Between the painted lid of a flow controller and the clear key film on it, 3,000 units a year need a layer that bonds the two, keeps water from a damp cloth out and hides the lid's cut-outs. From the middle of the lid's flat top, 87.2 x 33 mm, the film covers 86 x 33 mm; a display shows through a 30.6 x 11.6 mm window 8 mm to the left and 2.5 mm back; eight lamps shine through 2.5 mm holes, four of them 12.5 mm back at 7 mm pitch, centred on the display, and two at each side of it, 18 mm from its middle and 2.75 mm in front of and behind it. Six keys, embossed 9.5 x 5.5 mm and 0.4 mm high in the film, lie 9 mm forward at 10.5 mm pitch over one 64 x 8.5 mm slot, through which the switch buttons reach 0.5 mm above the lid; the keys must move freely, at -10 to 60 °C.

Double-sided tape bonds the whole face at once and needs no screws through the panel. It is opaque grey polyester film, 0.15 mm thick, laser-cut between its liners to the key film's outline of 86 x 33 mm. Its thickness and the 0.4 mm emboss together leave 0.05 mm of play over the switch buttons.

The openings decide what the operator sees:

- **Display:** the same 30.6 x 11.6 mm as the lid's window.
- **Lamps:** 1.5 mm holes, smaller than the lid's 2.5 mm, so the tape hides the edges of the metal and each lamp shows as a neat dot.
- **Keys:** six separate openings of 9.5 x 5.5 mm, as large as the embosses, so no adhesive lies under them. The tape around them hides the edge of the lid's long slot.

Outside the openings runs an unbroken border, 3.25 mm wide at its narrowest, beside the row of lamps. The lid's holes are wider than the tape's, so 2.75 mm of it bonds to the lid there. This border is what keeps water from the cloth out.

The model, in FreeCAD:

```python
"""Overlay tape. Opaque double-sided tape under the overlay; it leaves display, lamps and keys free."""

import FreeCAD as App
import Part
from FreeCAD import Vector

OVERLAY_L = 86
OVERLAY_W = 33
OVERLAY_R = 1
TAPE_T = 0.15
DISPLAY_X = -8
DISPLAY_Y = 2.5
DISPLAY_L = 30
DISPLAY_W = 11
DISPLAY_WINDOW = (DISPLAY_L + 0.6, DISPLAY_W + 0.6, 0.8)
KEY_Y = -9
KEYS = [(10.5 * (i - 2.5), KEY_Y) for i in range(6)]
KEY_L = 9.5
KEY_W = 5.5
LAMPS = ([(DISPLAY_X + x, DISPLAY_Y + y) for x in (-18, 18) for y in (-2.75, 2.75)]
         + [(DISPLAY_X + 7 * (i - 1.5), 12.5) for i in range(4)])
LAMP_D = 1.5


def rounded_plate(x, y, length, width, radius):
    """Plate of tape thickness, centred on x, y, with rounded corners."""
    plate = Part.makeBox(length, width, TAPE_T, Vector(x - length / 2, y - width / 2, 0))
    corners = [e for e in plate.Edges
               if abs(e.Vertexes[0].Z - e.Vertexes[-1].Z) > TAPE_T / 2]
    return plate.makeFillet(radius, corners)


def slot(x, y, length, width):
    """Slot of tape thickness along x, centred on x, y."""
    r = width / 2
    a = length / 2 - r
    edges = [
        Part.LineSegment(Vector(x - a, y - r, 0), Vector(x + a, y - r, 0)).toShape(),
        Part.Arc(Vector(x + a, y - r, 0), Vector(x + a + r, y, 0), Vector(x + a, y + r, 0)).toShape(),
        Part.LineSegment(Vector(x + a, y + r, 0), Vector(x - a, y + r, 0)).toShape(),
        Part.Arc(Vector(x - a, y + r, 0), Vector(x - a - r, y, 0), Vector(x - a, y - r, 0)).toShape(),
    ]
    return Part.Face(Part.Wire(edges)).extrude(Vector(0, 0, TAPE_T))


tape = rounded_plate(0, 0, OVERLAY_L, OVERLAY_W, OVERLAY_R)
openings = [rounded_plate(DISPLAY_X, DISPLAY_Y, *DISPLAY_WINDOW)]
openings += [Part.makeCylinder(LAMP_D / 2, TAPE_T, Vector(x, y, 0)) for x, y in LAMPS]
openings += [slot(x, y, KEY_L, KEY_W) for x, y in KEYS]
tape = tape.cut(openings)

result = tape
Part.show(result)
```
